- 1,500 a year: ten for each survey boat, fixed for good under the coaming of its equipment hatch.
- Each receives a stainless M5 × 10 screw from above. The screw passes a 1 mm washer and a 3 mm lid, so 6 mm of thread reaches the nut.
- The coaming is 4 mm ASA with a 9.2 mm hole. Its flat underside extends 7.9 mm from the hole's centre on the outboard side and 11 mm inboard.
- The lid's underside must stop exactly 4 mm above the coaming, whatever the user's torque, because that gap sets the seal's squeeze.
- The seal pushes the lid up with about 40 N per screw.
- No water may pass through the thread into the hull. The screws are undone often, in the wet.

Two jobs meet here: a thread that survives constant use, and a stop for the lid. Brass C360 turns quickly from bar and doesn't seize on stainless screws.

The 9 mm barrel is 8 mm long: 4 through the sheet and 4 above it. The lid lands on its end, so tightening loads the nut and not the seal.

The 14 mm head bonds under the coaming. Its 7 mm radius stays within the 7.9 mm of flat. The seal's 40 N pulls the head up against the sheet, and presses the 87 mm² ring outside the hole with about 0.5 MPa. The bond's real work is to keep the round nut from turning: each newton metre from the screw shears the ring's rim by 2.3 MPa. Methacrylate adhesive holds about 10 MPa on ASA, so the nut stands some 4 N m, more than it takes to land the lid.

The M5 thread is 9 mm deep, more than the 6 mm that the screw needs. The drill stops about 4 mm short of the head's lower face, so the nut is closed to water. A small chamfer leads the barrel into its hole.

The part in FreeCAD (millimetres):

```python
"""Hatch nut. A blind nut bonded under the coaming; its barrel sets the gasket's squeeze."""

import math
import FreeCAD as App
import Part
from FreeCAD import Vector

WALL = 4
SPONGE_GAP = 4
HATCH_NUT_D = 9
HATCH_NUT_THREAD = 9


def tan(a):
    return math.tan(math.radians(a))


def turned(*corners):
    """A solid turned about Z from a closed profile through corners (r, z)."""
    points = [Vector(r, 0, z) for r, z in corners]
    face = Part.Face(Part.makePolygon(points + points[:1]))
    return face.revolve(Vector(0, 0, 0), Vector(0, 0, 1), 360)


def tapped(d, pitch, depth, drill=0):
    """A blind tapped hole's room: the thread, and the drilled hole under it."""
    core, end = (drill or d - pitch) / 2, -depth - 2 * pitch
    return turned((0, 0), (d / 2, 0), (d / 2, -depth), (core, -depth), (core, end), (0, end - core / tan(59)))


top = WALL + SPONGE_GAP
nut = turned(
    (0, -8), (7 - 0.5, -8), (7, -8 + 0.5), (7, 0),
    (HATCH_NUT_D / 2, 0), (HATCH_NUT_D / 2, top - 0.4), (HATCH_NUT_D / 2 - 0.4, top), (0, top),
)
nut = nut.cut(tapped(5, 0.8, HATCH_NUT_THREAD).translated(Vector(0, 0, top)))

result = nut
Part.show(result)
```
